Design the hub that joins a pressed steel wheel rim to a gear motor's shaft on a slope mower. Positions run outward from the wheel's middle plane.

- Shaft: 17 mm, from a shoulder at -9 to its end at +27, with a 5 x 5 x 32 mm key standing 2 mm proud.
- An M8 bolt in the shaft's end, with a washer 23 mm across, holds the wheel on.
- Rim: steel centre from -2 to +2, with a collar out to +12, both with a 38.2 mm hole. Its inner face is flat out to 76 mm diameter. The hub is joined to it for good.
- The motor's fixed nose ends at -11.
- Torque up to 76 N m, both ways, and blows of 650 N on the tyre.
- 1,200 a year.

The key sets the material. At 76 N m it presses with 76 / 0.0085 = 8,940 N on about 27 x 2 mm, or 166 MPa. S355 stands twice that and still welds well to the rim.

The hub is turned from bar, 38 mm across to slip into the rim's hole. A flange of 50 x 5 mm lies against the rim's inner face, so the rim sits square while it is welded, and the flange takes side loads.

The body runs from the shaft's shoulder at -9 to +29, which is 2 mm past the shaft's end. The washer therefore clamps the hub and never bottoms on the shaft. The outer 6 mm is turned down to 32 mm, still more than the washer covers.

The 17 mm bore is reamed in the same chucking as the outside, so the wheel runs true. The keyway is then broached right through, 2.3 mm deep.

CAD program (OpenSCAD, mm):

```openscad
// Wheel hub. Welded into the rim against its flange; the bore and keyway fit the motor's 17 mm shaft.

$fn = 96;
eps = 0.01;

RIM_T = 2;
HUB_D = 38;
HUB_NOSE_D = 32;
HUB_FLANGE_D = 50;
HUB_FLANGE_T = 5;
HUB_NOSE_L = 6;
HUB_IN = -9;
HUB_OUT = 29;
KEY_5 = [5, 5, 3, 2.3];
AXLE_D = 17;
CHAMFER = 0.5;

// Cuts a hub's keyway toward +x in a bore of diameter d.
module keyway(key, d, z0, z1) {
    translate([0, -key[0] / 2, z0 - eps])
        cube([d / 2 + key[3], key[0], z1 - z0 + 2 * eps]);
}

seat = -RIM_T;
shoulder = HUB_OUT - HUB_NOSE_L;

difference() {
    rotate_extrude()
        polygon([
            [AXLE_D / 2 + CHAMFER, HUB_IN],
            [HUB_D / 2 - CHAMFER, HUB_IN],
            [HUB_D / 2, HUB_IN + CHAMFER],
            [HUB_D / 2, seat - HUB_FLANGE_T],
            [HUB_FLANGE_D / 2, seat - HUB_FLANGE_T],
            [HUB_FLANGE_D / 2, seat],
            [HUB_D / 2, seat],
            [HUB_D / 2, shoulder - CHAMFER],
            [HUB_D / 2 - CHAMFER, shoulder],
            [HUB_NOSE_D / 2, shoulder],
            [HUB_NOSE_D / 2, HUB_OUT - CHAMFER],
            [HUB_NOSE_D / 2 - CHAMFER, HUB_OUT],
            [AXLE_D / 2 + CHAMFER, HUB_OUT],
            [AXLE_D / 2, HUB_OUT - CHAMFER],
            [AXLE_D / 2, HUB_IN + CHAMFER]
        ]);
    keyway(KEY_5, AXLE_D, HUB_IN, HUB_OUT);
}
```
